Two spray nozzles hang below each arm of a crop-spraying drone, and this part holds them. From the arm's axis at the middle of a 32 mm long clamp ring (45 mm outside), the clamp's two M3 bolts lie 31 mm down, 8 mm to each side along the arm. The clamp's flat ear is 7 mm to one side of the arm's vertical middle plane, in which the part hangs. A hose splitter needs an M3 hole 112 mm down. The nozzles take M3 bolts 166 mm down, 112 mm to each side, and each straddles a bar 14 mm thick and 14 mm high. A nozzle with its hose weighs under 0.1 kg. Spray chemicals wet it all day; 1,800 a year.

A stem with two branches reaches all five bolts, and at 1,800 a year it pays to mould it. PA6-GF30 is stiff and doesn't corrode.

A solid piece 14 mm thick would cool slowly and sink. So the fork has a 2.6 mm web in its middle plane and a 2.4 mm rib round its edge. That keeps the full 14 mm where the nozzles and the clamp's ear need it, and puts the material where it stiffens the branches.

The mould parts on the middle plane, with 1 degree of draft on each side. The roots of ribs and bosses have a 1.2 mm radius, since glass-filled nylon cracks from sharp corners.

Each bolt passes a 6.5 mm boss of full thickness with a 3.4 mm hole, so tightening it doesn't squeeze the ribs together. The top edge lies 24 mm below the arm's axis, 1.5 mm clear of the clamp ring.

CAD program (FreeCAD, mm):

```python
"""Sprinkler fork. A ribbed Y, drawn below the arm's axis: y up, parted at z = 0."""

import math
import FreeCAD as App
import Part
from FreeCAD import Vector

clear = {3: 3.4, 4: 4.5}
clamp_l = 32
clamp_bolt = (8, 31)
fork_t, fork_web, fork_rib, fork_boss_d = 14, 2.6, 2.4, 6.5
fork_root_r, fork_pocket_r = fork_rib / 2, 1.6
fork_top, fork_stem, fork_span, fork_drop, fork_bar_w = 24, 108, 120, 34, 14
fork_tee_z, nozzle_x, fork_level = 112, 112, 95
SIDES = (1, -1)


def tan(angle):
    return math.tan(math.radians(angle))


def mirrored(half):
    return half + [(-x, *rest) for x, *rest in half[::-1] if x]


def outline(corners, inset=0, z=0):
    """A wire at height z through clockwise corners (x, y, radius), shrunk by inset."""
    points = [Vector(x, y, z) for x, y, radius in corners]
    arcs = []
    for i, (x, y, radius) in enumerate(corners):
        before = (points[i] - points[i - 1]).normalize()
        after = (points[(i + 1) % len(points)] - points[i]).normalize()
        inward = Vector(before.y + after.y, -before.x - after.x, 0)
        corner = points[i] + inward * (inset / (1 + before.dot(after)))
        # Outer corners get tighter as the outline shrinks, inner corners get wider
        radius += inset if before.cross(after).z > 0 else -inset
        turn = before.getAngle(after) / 2
        reach = radius * math.tan(turn)
        middle = corner + (after - before).normalize() * (radius / math.cos(turn) - radius)
        arcs.append((corner - before * reach, middle, corner + after * reach))
    edges = []
    for arc, following in zip(arcs, arcs[1:] + arcs[:1]):
        edges.append(Part.Arc(*arc).toShape())
        edges.append(Part.LineSegment(arc[2], following[0]).toShape())
    return Part.Wire(edges)


fork_knee = fork_top + fork_stem
fork_end_z = fork_knee + fork_drop
fork_holes = [(side * clamp_bolt[0], -clamp_bolt[1]) for side in SIDES] + [(0, -fork_tee_z)] + [(side * nozzle_x, -fork_end_z) for side in SIDES]

half, level = fork_bar_w / 2, fork_level
corners = mirrored([(clamp_l / 2, -fork_top, 3), (clamp_l / 2, -fork_top - 14, 4), (half, -fork_top - 24, 8), (half, half - fork_knee, 12), (level + 2, half - fork_end_z, 12),
                    (fork_span + 2, half - fork_end_z, 5), (fork_span + 2, -half - fork_end_z, 5), (level, -half - fork_end_z, 12), (0, -half - fork_knee - 2, 20)])
depth = (fork_t - fork_web) / 2
root = fork_boss_d / 2 + depth * tan(1)

boss = Part.makeCylinder(root + fork_pocket_r, fork_web / 2)
boss = boss.fuse(Part.makeCone(root, fork_boss_d / 2, depth, Vector(0, 0, fork_web / 2)))
boss = boss.makeFillet(fork_root_r, [e for e in boss.Edges if isinstance(e.Curve, Part.Circle) and abs(e.Curve.Radius - root) < 1e-4])

fork = Part.makeLoft([outline(corners), outline(corners, fork_t / 2 * tan(1), fork_t / 2)], True, True)
pocket = [(x, y, max(r, fork_rib + fork_pocket_r)) for x, y, r in corners]
fork = fork.cut(Part.makeLoft([outline(pocket, fork_rib, fork_t / 2), outline(pocket, fork_rib + depth * tan(1), fork_web / 2)], True, True))
fork = fork.makeFillet(fork_root_r, [e for e in fork.Edges if abs(e.CenterOfMass.z - fork_web / 2) < 1e-3])
fork = fork.multiFuse([boss.translated(Vector(x, y, 0)) for x, y in fork_holes]).removeSplitter()
fork = fork.fuse(fork.mirror(Vector(0, 0, 0), Vector(0, 0, 1))).removeSplitter()
for x, y in fork_holes:
    fork = fork.cut(Part.makeCylinder(clear[3] / 2, fork_t, Vector(x, y, -fork_t / 2)))

result = fork
Part.show(result)
```
